Design the piece that joins a turntable disc to its drive shaft. The disc must lift off for cleaning and go back in the same angular position.

Datum: the shaft's upper end, heights in mm.
- Shaft 11.97 across, with an M5 thread in its end. A flat, 0.5 deep and 6 long, is centred at height -8.
- Disc: underside at height 2, 4 thick, centre bore 18. A 3.1 hole for a locating pin lies 16.5 from the axis, 45° round from the shaft's flat.
- A knob with one M5 screw into the shaft clamps the disc from above.
- A fixed seal collar below ends at height -13.
- Cups stand round the shaft; keep within 25 of the axis.
- Torque up to 1 N m.
- Oil and solvent drips, wiped daily. 50 a year.

Bore, spigot and disc seat must run true to one another, so the hub is turned, from 6061 aluminium bar.

The 12 mm bore is 12 mm deep and ends in a web, which sits on the shaft's end and sets the height. The knob's screw passes the web through a 5.5 mm hole and pulls disc, hub and shaft together. The lower end stops 1 mm above the seal collar.

A 40 mm flange, 5 mm thick, carries the disc and stays inside the 25 mm limit. The 17.94 mm spigot centres it; at 3.5 mm it ends below the disc's top, so the knob clamps the disc and not the hub.

A 3 mm pin pressed into the flange gives the angle. At 1 N m it sees 1 / 0.0165 = 61 N. An M4 set screw on the shaft's flat holds the hub when the disc is off.

The model, in build123d:

```python
"""Hub. z = 0 is its lower end, 12 below the shaft's upper end; x points to the shaft's flat.
RING_TOP (the disc's top), SHAFT_TOP, HUB_Z and HUB_SET_Z are heights in the whole machine, where the shaft ends at 146."""

import math
from build123d import *

CLEAR = {3: 3.4, 4: 4.5, 5: 5.5, 6: 6.6}  # ISO 273 medium
PIN_GRIP = 0.02
MAIN_BEARING = (12, 28, 8)  # 6001: bore, outside, width
RING_TOP = 152
DISC_T = 4
SHAFT_TOP = 146
HUB_Z, HUB_D, HUB_FLANGE, HUB_SPIGOT, HUB_PIN_R, HUB_PIN_D, HUB_SET_Z = 134, 26, 40, 18, 16.5, 3, 138
DOWN = (0, 0, -1)
RIGHT = (1, 0, 0)
BASE = (Align.CENTER, Align.CENTER, Align.MIN)
CUT = Mode.SUBTRACT


def polar(r, angle):
    return r * math.cos(math.radians(angle)), r * math.sin(math.radians(angle))


def rod(spots, way, d, length, mode=Mode.ADD):
    with Locations(*[Plane(p, z_dir=way) for p in spots]):
        Cylinder(d / 2, length, align=BASE, mode=mode)


def drill(spots, way, d, depth, point=False):
    """Holes from the spots along way; a blind one may end in the drill's 118 degree point."""
    rod(spots, way, d, depth, CUT)
    if point:
        with Locations(*[Plane(Vector(p) + Vector(way) * depth, z_dir=way) for p in spots]):
            Cone(d / 2, 0, 0.3 * d, align=BASE, mode=CUT)


def revolved(profile, mode=Mode.ADD):
    """Turns an outline of (radius, z) about the z axis."""
    with BuildSketch(Plane.XZ) as section:
        Polygon(*profile, align=None)
    revolve(section.sketch, Axis.Z, mode=mode)


DISC_Z = RING_TOP - DISC_T

seat, top, bore = DISC_Z - HUB_Z, RING_TOP - HUB_Z - 0.5, MAIN_BEARING[0] / 2
with BuildPart() as hub:
    revolved([(bore + 0.5, 0), (HUB_D / 2 - 0.5, 0), (HUB_D / 2, 0.5), (HUB_D / 2, seat - 5), (HUB_FLANGE / 2, seat - 5), (HUB_FLANGE / 2, seat),
              (HUB_SPIGOT / 2 - 0.03, seat), (HUB_SPIGOT / 2 - 0.03, top - 0.5), (HUB_SPIGOT / 2 - 0.5, top), (CLEAR[5] / 2, top), (CLEAR[5] / 2, SHAFT_TOP - HUB_Z),
              (bore, SHAFT_TOP - HUB_Z), (bore, 0.5)])
    drill([(*polar(HUB_PIN_R, 45), seat)], DOWN, HUB_PIN_D - PIN_GRIP, 5)
    drill([(0, 0, HUB_SET_Z - HUB_Z)], RIGHT, 4, HUB_D / 2)

result = hub.part
```
